- Joins the minus end of one AA cell to the plus end of the next in a toy's battery bay, at up to about 1 A.
- Datum: the two cell axes, 14.6 mm apart; heights count from them toward the bay's roof. Seen from the cells with the roof up, the minus side is on the right.
- On the minus side it carries a coil spring, 4.8 mm outside, of 0.5 mm wire, which presses with 5 to 6 N.
- Each lane has two ribs on the end wall, 6.5 mm apart, from −3.0 to 7.6 mm. Slots behind them are 0.5 mm deep and take a width of 9.2 mm on the minus side and 8.2 mm on the plus side.
- The roof, 1.5 mm thick, starts at 7.6 mm and has a slit of 3.8 × 0.6 mm over each axis.
- The battery door lies at −7.4 mm; the contact goes in from that side.
- It must stay put when cells are changed. 100,000 a year.

One flat stamping does the whole job: steel strip 0.4 mm thick, nickel-plated against corrosion. Two legs slide up behind the ribs, which hold them to the wall. They are 9 and 8 mm wide, and the wide leg cannot enter the narrow slot, so the contact cannot be fitted the wrong way round.

A link 3.2 mm high joins the legs. Its upper edge is at −3.8 mm, so it passes 0.8 mm under the ribs. Its resistance is about 0.13 × 0.0146 / 1.28 = 1.5 mΩ, which loses 1.5 mV at 1 A.

On the minus leg a collar 3.84 mm across and 1 mm high is drawn from the strip. It grips the spring's 3.8 mm bore and is crimped in its end coils, so no separate fastener is needed. A 3.6 mm tag on each leg passes through the roof and is bent over it, which locks the contact in.

CAD program (build123d, mm):

```python
"""Bridge contact."""

import math
from build123d import *

WALL = 1.5
BAY_TOP = 36.0
CELL_PITCH = 14.6
CELL_Z = 26.9
CONTACT_T, CONTACT_H, PLUS_W, MINUS_W, LINK_H = 0.4, 14.6, 8.0, 9.0, 3.2
TAG_W, TAG_H, TAG_HOLE, TAG_BEND_R = 3.6, 5.5, 1.5, 0.4
SPRING_D = 4.8
SPRING_WIRE = 0.5
EYELET_D, EYELET_H = SPRING_D - 2 * SPRING_WIRE + 0.04, 1.0  # a collar drawn from the contact is crimped in the spring's end coils
EYELET_BORE = EYELET_D - CONTACT_T  # its wall thins to half in drawing


def tan(degrees):
    return math.tan(math.radians(degrees))


def post(start, end, d, taper=0.6):
    """A round post or core pin that is d across at start and widens toward end by its draft."""
    start, way = Vector(start), Vector(end) - Vector(start)
    plane = Plane(start, z_dir=way) if abs(way.Y) > 1e-6 else Plane(start, x_dir=(0, 1, 0), z_dir=way)
    return Solid.make_cone(d / 2, d / 2 + way.length * tan(taper), way.length, plane) if taper else Solid.make_cylinder(d / 2, way.length, plane)


def upright(places, d, z0, z1, taper=0.6):
    """Posts or core pins, d across at z0."""
    return [post((x, y, z0), (x, y, z1), d, taper) for x, y in places]


BAY_ROOF = BAY_TOP - WALL


def contact_legs(widths):
    """(x, width) of each leg of a contact; a minus leg carries a spring."""
    return [((k - (len(widths) - 1) / 2) * CELL_PITCH, width) for k, width in enumerate(widths)]


def contact_outline(widths):
    """Corners (x, y, radius) of a contact in the flat; the cells' axis is y = 0. A bridge's link passes under the ribs on the end wall."""
    top = BAY_ROOF - CELL_Z
    low, legs, corners = top - CONTACT_H, contact_legs(widths), []
    for x, width in legs[::-1]:
        right, left = (low + LINK_H * (x != end[0]) for end in (legs[-1], legs[0]))
        side = [(width / 2, top, 0.6), (TAG_W / 2, top, 0.0), (TAG_W / 2, top + TAG_H, 0.8)]
        corners += [(x + width / 2, right, 0.6), *((x + u, y, r) for u, y, r in side), *((x - u, y, r) for u, y, r in side[::-1]), (x - width / 2, left, 0.6)]
    return corners


TAG_HOLE_Y = BAY_ROOF - CELL_Z + TAG_H - TAG_W / 2
TAG_BEND_Y, TAG_BEND_L = BAY_TOP - CELL_Z - TAG_BEND_R + 0.05, math.pi / 2 * (TAG_BEND_R + CONTACT_T / 2)
widths = (MINUS_W, PLUS_W)
bent = True

corners, eyelets = contact_outline(widths), [(x, 0) for x, width in contact_legs(widths) if width == MINUS_W]
with BuildPart() as plate:
    with BuildSketch() as flat:
        Polygon(*((x, y) for x, y, _ in corners), align=None)
        for x, y, radius in corners:
            if radius:
                fillet(flat.vertices().sort_by_distance((x, y, 0))[0], radius)
        if len(widths) == 1:
            with Locations((0, TAG_HOLE_Y)):
                Circle(TAG_HOLE / 2, mode=Mode.SUBTRACT)
    extrude(amount=CONTACT_T)
    if eyelets:
        add(upright(eyelets, EYELET_D, 0, -EYELET_H, 0))
        add(upright(eyelets, EYELET_BORE, CONTACT_T, -EYELET_H, 0), mode=Mode.SUBTRACT)
    if bent:
        bend = Axis((0, TAG_BEND_Y, -TAG_BEND_R), (-1, 0, 0))
        tips = plate.part.split(Plane.ZX.offset(TAG_BEND_Y + TAG_BEND_L), Keep.TOP)
        split(bisect_by=Plane.ZX.offset(TAG_BEND_Y), keep=Keep.BOTTOM)
        revolve(plate.faces().group_by(Axis.Y)[-1], bend, 90)
        add([tip.translate((0, -TAG_BEND_L, 0)).rotate(bend, 90) for tip in (tips if isinstance(tips, list) else tips.solids())])

result = plate.part
```
